- A straight, level bed for one side's linear rail in a gantry. The same piece serves left and right; 1,200 a year.
- Datum: middle of its length, tops of the posts that it rests on.
- Post screws, M5: 253.2 mm either way. Clear span between posts: 468 mm.
- Rail: 15 mm wide, 458 mm long, twelve M3 at 40 mm, middle 3 mm to the rear, underside 20 mm up.
- Stop pins, M4: on the rail's level, 232.4 mm forward and 238.4 mm back.
- Belt idlers on the inner side, M5: 10 mm up, 240 mm forward and 245 mm back.
- Home switch on the left bar's outer side, M3: 219 mm back, 14 mm up.
- Room lengthwise: 530 mm, the depth of the machine's frame.
- Load: 20 N down anywhere along the rail; sag under 0.1 mm.

Straightness matters here and strength hardly does. A 20.6 mm square aluminium bar has I = 20.6 × 20³ / 12 = 13,700 mm⁴. With 20 N at mid-span it sags 20 × 468³ / (48 × 69,000 × 13,700) = 0.045 mm, before the steel rail helps.

As sawn, the top isn't true enough for a rail. I mill it down 0.64 mm to a seat 20 mm high, and leave a 2.8 mm wide shoulder along one side. The rail is pushed against that shoulder, so it needs no pins. Rail and stop threads are cut in the same set-up, true to the seat.

The idler threads go right through from side to side, so one piece serves either side of the machine. The home switch's thread is on the left face, and stays unused in the right bar.

At each end the post screw's head sinks into a 9 mm counterbore 5.5 mm deep. The bar is anodised.

The part in build123d (millimetres):

```python
"""Y bar. The rail lies on a milled seat, against a shoulder."""

from build123d import *

RIGHT = (1, 0, 0)
LEFT = (-1, 0, 0)
BACK = (0, 1, 0)
UP = (0, 0, 1)
SIDES = (-1, 1)
PITCH = {2: 0.4, 2.5: 0.45, 3: 0.5, 4: 0.7, 5: 0.8}
CLEAR = {2: 2.4, 2.5: 2.9, 3: 3.4, 4: 4.5, 5: 5.5}
SHEET = 1.52
BAR = 20.637
DEPTH = 530
LEG_Y = SHEET + BAR / 2
Y_TRAVEL, BEAM_Y = 400, 468
BAR_Z, SEAT_Z, BAR_L = 274, 294, DEPTH - 2 * SHEET
RAIL_W = 15
CARRIAGE_L = 58.8
Y_RAIL_MID = BEAM_Y - Y_TRAVEL / 2
Y_RAIL_HOLES = [40 * k - 220 for k in range(12)]
BUFFER_D = 12
BUFFER_Y = [Y_RAIL_MID + s * (Y_TRAVEL + CARRIAGE_L + BUFFER_D) / 2 for s in SIDES]
Y_IDLERS = [(25, 284), (510, 284)]
Y_HOME = (484, 288)  # under the steel body of the carriage


def at(point, out=UP, across=None):
    """A place at point, with its z along out and its x along across."""
    return Location(Plane(origin=point, z_dir=out, x_dir=across or (BACK if out[0] and not out[1] else RIGHT)))


def block(x, y, z, mode=Mode.ADD):
    """A box between two values on each axis."""
    with Locations((sum(x) / 2, sum(y) / 2, sum(z) / 2)):
        Box(abs(x[1] - x[0]), abs(y[1] - y[0]), abs(z[1] - z[0]), mode=mode)


def about(size):
    return -size / 2, size / 2


def holes(points, out, d, depth):
    """Holes in the face that looks along out."""
    with Locations(*[at(p, out) for p in points]):
        Cylinder(d / 2, depth, align=(Align.CENTER, Align.CENTER, Align.MAX), mode=Mode.SUBTRACT)


def tapped(points, out, d, depth):
    """Blind threads, drilled three pitches deeper."""
    holes(points, out, d, depth)
    holes(points, out, round(d - PITCH[d], 2), depth + 3 * PITCH[d])


with BuildPart() as bar:
    mid, seat = DEPTH / 2, SEAT_Z - BAR_Z
    block(about(BAR), about(BAR_L), (0, BAR))
    block((-BAR, RAIL_W / 2), about(BAR_L), (seat, BAR), Mode.SUBTRACT)
    tapped([(0, Y_RAIL_MID + y - mid, seat) for y in Y_RAIL_HOLES], UP, 3, 7.5)
    tapped([(0, y - mid, seat) for y in BUFFER_Y], UP, 4, 7.5)
    ends = [(0, s * (mid - LEG_Y), seat) for s in SIDES]
    holes(ends, UP, CLEAR[5], seat)
    holes(ends, UP, 9, 5.5)
    holes([(BAR / 2, y - mid, z - BAR_Z) for y, z in Y_IDLERS], RIGHT, 5, BAR)
    tapped([(-BAR / 2, Y_HOME[0] - mid, Y_HOME[1] - BAR_Z)], LEFT, 3, 6.5)

result = bar.part
```
